- Corner post of an air shower's narrow side box; 300 a year. In mm: x from the passage wall into the box, y from mid-cabin to this end, z from the floor.
- It closes the end at y 500, out to the side sheet at x 140, from z 25 to 2100.
- Door frame: beside x 0, y 430 to 500. M5 screws at y 465, z 242.5, 742.5, 1242.5, 1742.5.
- Wall panels: rims at x 11.5 squeeze 5 mm foam to 3.5, around y 423.5. M4 supports at y 414, z 120, 545, 625, 920, 1280, 1575, 1645, 1925.
- From z 1960 up, the room inside y 433.5 belongs to a lid.
- Door buffer: M6 at x 100.5, z 992.5; its 830 N goes into a 3 mm channel behind.
- M12 cable gland through x 0 at y 465, z 1990.
- Filtered air inside, above z 560.

One folded sheet serves as end wall, door post and panel seat, so the box needs no frame. It is 1.2 mm galvanised steel, laser cut with all its holes, folded three times and powder coated after welding. The zinc matters because powder does not reach every inside face, and filtered air passes there.

From the 140 mm end face the sheet turns back 70 for the door frame, steps in 15 and ends in a 30 mm seat. The step is the panel rim's 11.5 plus 3.5 of squeezed foam. The seat takes both the foam and the eight 7.1 mm holes for the pressed-in supports.

Step and seat are cut away above z 1959.8 to let the lid in.

Post and door frame are both welded, so the M5 screws get 8 mm holes, 1.5 of play all round. The buffer's hole is a plain 7 mm: 830 N would dent this sheet, and the channel behind carries it.

The model, in build123d:

```python
"""Slim front post."""

from math import cos, radians, sin
from build123d import *

PASSAGE, DEPTH, HEIGHT = 800, 1000, 2100
SLIM_BOX = 140
ROOF = 140
BASE = 25
FLOOR, CEILING = 75, HEIGHT - ROOF
T = 1.2
SEAM = 0.2  # root gap of welded butts
R_LONG = 2.5  # inside radius of the full-height folds
CORNER = T + R_LONG
FRAME_DEPTH = 70
END = DEPTH / 2
POST = END - FRAME_DEPTH  # the shells step back here as panel seats
RECESS, LIP = 15, 400  # depth and edge of the panel seats
LOW_SEAM, HIGH_SEAM = 590, 1610
POST_Y = END - FRAME_DEPTH / 2
ROOF_WIRE_Z = 1990
WIDE = {4.2: 5, 5: 6, 6: 7, 10: 12}  # where folds and welds add their scatter
FLOAT = {5: 8, 6: 9}
STANDOFFS = {3: 4.2, 4: 7.1}
GLAND_HOLES = {12: 12.2, 16: 16.2}
LOWER, MIDDLE, UPPER = (FLOOR + 1, LOW_SEAM), (LOW_SEAM, HIGH_SEAM), (HIGH_SEAM, CEILING - 1)
SCREW_Y, SCREW_Z = 414, {LOWER: (120, 545), MIDDLE: (625, 920, 1280, 1575), UPPER: (1645, 1925)}
WALL_SCREWS = [(s * SCREW_Y, z) for heights in SCREW_Z.values() for z in heights for s in (-1, 1)]
DOOR_Z = (CEILING + BASE) / 2
FRAME_FACE = 50
JAMB_STRAPS = (-750, -250, 250, 750)
HINGE_GAP = 7
HINGE_X, HINGE_Y = FRAME_FACE + HINGE_GAP / 2 - PASSAGE / 2, -7
SWING = 155
BUFFER = 85
BUFFER_R = 15
BUFFER_X = ((BUFFER_R - BUFFER - HINGE_Y) * cos(radians(SWING)) + BUFFER_R + HINGE_Y) / sin(radians(SWING)) - HINGE_X - PASSAGE / 2


def bent(points, t=T, radii=None):
    """Section of a folded sheet. The metal lies left of the line; each inside radius is t, or is taken from radii."""
    line = [Vector(p) for p in points]
    ways = [(b - a).normalized() for a, b in zip(line, line[1:])]
    lefts = [Vector(-w.Y, w.X) for w in ways]
    other = [p + (a + b) * (t / (1 + a.dot(b))) for p, a, b in zip(line, lefts[:1] + lefts, lefts + lefts[-1:])]
    with BuildSketch() as section:
        Polygon(*line, *reversed(other), align=None)
        for k, r in enumerate(radii or [t] * (len(line) - 2), 1):
            inner, outer = (other[k], line[k]) if ways[k - 1].cross(ways[k]).Z > 0 else (line[k], other[k])
            fillet(section.vertices().sort_by_distance(inner)[0], r)
            fillet(section.vertices().sort_by_distance(outer)[0], r + t)
    return section.sketch


def block(xs, ys, zs, mode=Mode.ADD):
    """A box between two x, two y and two z, on the part that is being built."""
    with Locations((min(xs), min(ys), min(zs))):
        Box(*(abs(b - a) for a, b in (xs, ys, zs)), align=Align.MIN, mode=mode)


def aim(point, way):
    """The place at a point whose z looks that way."""
    return Plane(origin=point, z_dir=way).location


def holes(d, way, points, depth=4):
    with Locations(*(aim(p, way) for p in points)):
        Hole(d / 2, depth)


X = Vector(1, 0, 0)
Y = Vector(0, 1, 0)


def box_end(width, hand):
    """From a panel seat round one end of a box to its outer wall; hand is the sign of y."""
    return [(x, hand * y) for x, y in ((RECESS, LIP), (RECESS, POST), (0, POST), (0, END), (width, END))][::-hand]


def post(width, hand):
    with BuildPart() as part:
        extrude(Plane.XY.offset(BASE) * bent(box_end(width, hand), T, [R_LONG] * 3), HEIGHT - BASE)
        block((0, RECESS + T), (0, hand * (POST + CORNER)), (CEILING - SEAM, HEIGHT), Mode.SUBTRACT)
        holes(STANDOFFS[4], X, [(RECESS, y, z) for y, z in WALL_SCREWS if hand * y > 0])
        holes(FLOAT[5], X, [(0, hand * POST_Y, DOOR_Z + z) for z in JAMB_STRAPS])
    return part.part


def slim_post(hand):
    with BuildPart() as part:
        add(post(SLIM_BOX, hand))
        holes(WIDE[6], Y, [(BUFFER_X, hand * END, DOOR_Z)])
    return part.part


with BuildPart() as part:
    add(slim_post(1))
    holes(GLAND_HOLES[12], X, [(0, POST_Y, ROOF_WIRE_Z)])

result = part.part
```
